- One of these sits in each end of a porcelain insulator on an outdoor fuse unit and holds the live fittings there.
- Datum: the insulator's axis, and the plane across it midway between the part's two clamped faces.
- Insulator: a 28 mm round cavity along the axis, its floor 48 mm inward from the plane. A 28 mm wide notch leads out sideways to the surface, 34 mm from the axis. Cement fills the cavity.
- Fittings: clamped flat against the part by one M8 bolt, 55 mm from the axis. They carry pegs of 4 mm diameter, up to 2 mm high, at 45 and 65 mm.
- Load: 500 N parallel to the axis, acting 138 mm from it.
- Rain and sun; no maintenance.
- Quantity: 60,000 a year.

The part has to turn a corner inside the porcelain and end in a flat, so it is forged as an L from 16 mm round. One leg runs 44 mm along the axis, leaving a 4 mm bed of cement at the floor. Two pairs of notches, 1.5 mm deep, key it. The bend has a 20 mm radius on the centreline and fits the notch.

From 22 to 36 mm off the axis, mostly within the notch, the rod blends into a flat of 21 × 8 mm. Its worst section is through the lower peg hole, 45 mm from the axis: 500 N × 93 mm on about 142 mm³ is 327 MPa. Higher up, at the bolt hole, the clamped fitting shares the bending. Normalised C45 yields near 340 MPa, so it holds by only 4%, and a flat forged 0.2 mm thin uses that up. The forgings must therefore be quenched and tempered, to yield at 430 MPa or more.

The edges run out to the parting line with draft. A 9 mm bolt hole and two 4.4 mm peg holes are drilled afterwards, with play for the hot-dip zinc.

CAD program (CadQuery, mm):

```python
"""End insert."""

from math import cos, radians, sin
import cadquery as cq

ROD_D, FLAT_T, FLAT_BLEND, FORGE_DRAFT = 16, 8, 14, 16
NOTCH_DEPTH, NOTCH_R, NOTCH_PITCH = 1.5, 8, 11
INSERT_LEG, INSERT_BEND_R, INSERT_FLAT_Z, INSERT_TOP, INSERT_W = 44, 20, 36, 70, 21
BOLT_Z = 55
BOLT_HOLE = 9
KEY_HOLE = 4.4
KEY_Z = (BOLT_Z - 10, BOLT_Z + 10)


def polar(radius, angle):
    return radius * cos(radians(angle)), radius * sin(radians(angle))


def notches(count):
    """Corrugations on both sides of a rod that runs from the origin along x."""
    points = [
        (NOTCH_PITCH * (k + 0.8), side * (ROD_D / 2 + NOTCH_R - NOTCH_DEPTH))
        for k in range(count)
        for side in (-1, 1)
    ]
    return cq.Sketch().push(points).circle(NOTCH_R).reset()


def forged(workplane, thickness, width):
    """A round-edged section whose sides run out to the parting line with draft."""
    r = thickness / 2
    centre, (y, x) = width / 2 - r, polar(r, FORGE_DRAFT)
    ridge = centre + r * r / y
    mid = r * cos(radians(45))
    face = workplane.moveTo(0, ridge)
    for s in (1, -1):
        face = face.lineTo(-s * x, s * (centre + y))
        if centre:
            face = (
                face.threePointArc((-s * mid, s * (centre + mid)), (-s * r, s * centre))
                .lineTo(-s * r, -s * centre)
                .threePointArc((-s * mid, -s * (centre + mid)), (-s * x, -s * (centre + y)))
            )
        else:
            face = face.threePointArc((-s * r, 0), (-s * x, -s * y))
        face = face.lineTo(0, -s * ridge)
    return face.close()


blend_z = INSERT_FLAT_Z - FLAT_BLEND

path = (
    cq.Workplane("XZ")
    .moveTo(-INSERT_LEG, 0)
    .lineTo(-INSERT_BEND_R, 0)
    .tangentArcPoint((0, INSERT_BEND_R), relative=False)
    .lineTo(0, blend_z)
)
rod_end = cq.Plane(origin=(-INSERT_LEG, 0, 0), xDir=(0, 0, 1), normal=(1, 0, 0))
rod = forged(cq.Workplane(rod_end), ROD_D, ROD_D).sweep(path)

blend = forged(cq.Workplane("XY", origin=(0, 0, blend_z)), ROD_D, ROD_D)
blend = forged(blend.workplane(offset=FLAT_BLEND, origin=(0, 0, blend_z)), FLAT_T, INSERT_W).loft()

flat = forged(cq.Workplane("XY", origin=(0, 0, INSERT_FLAT_Z)), FLAT_T, INSERT_W).extrude(
    INSERT_TOP - INSERT_FLAT_Z
)

corrugations = (
    cq.Workplane("XZ", origin=(-INSERT_LEG, 0, 0))
    .placeSketch(notches(2))
    .extrude(ROD_D, both=True)
)
bolt_hole = cq.Workplane("YZ").center(0, BOLT_Z).circle(BOLT_HOLE / 2).extrude(ROD_D, both=True)
key_holes = (
    cq.Workplane("YZ")
    .pushPoints([(0, z) for z in KEY_Z])
    .circle(KEY_HOLE / 2)
    .extrude(ROD_D, both=True)
)

result = rod.union(blend).union(flat).cut(corrugations).cut(bolt_hole).cut(key_holes)
```
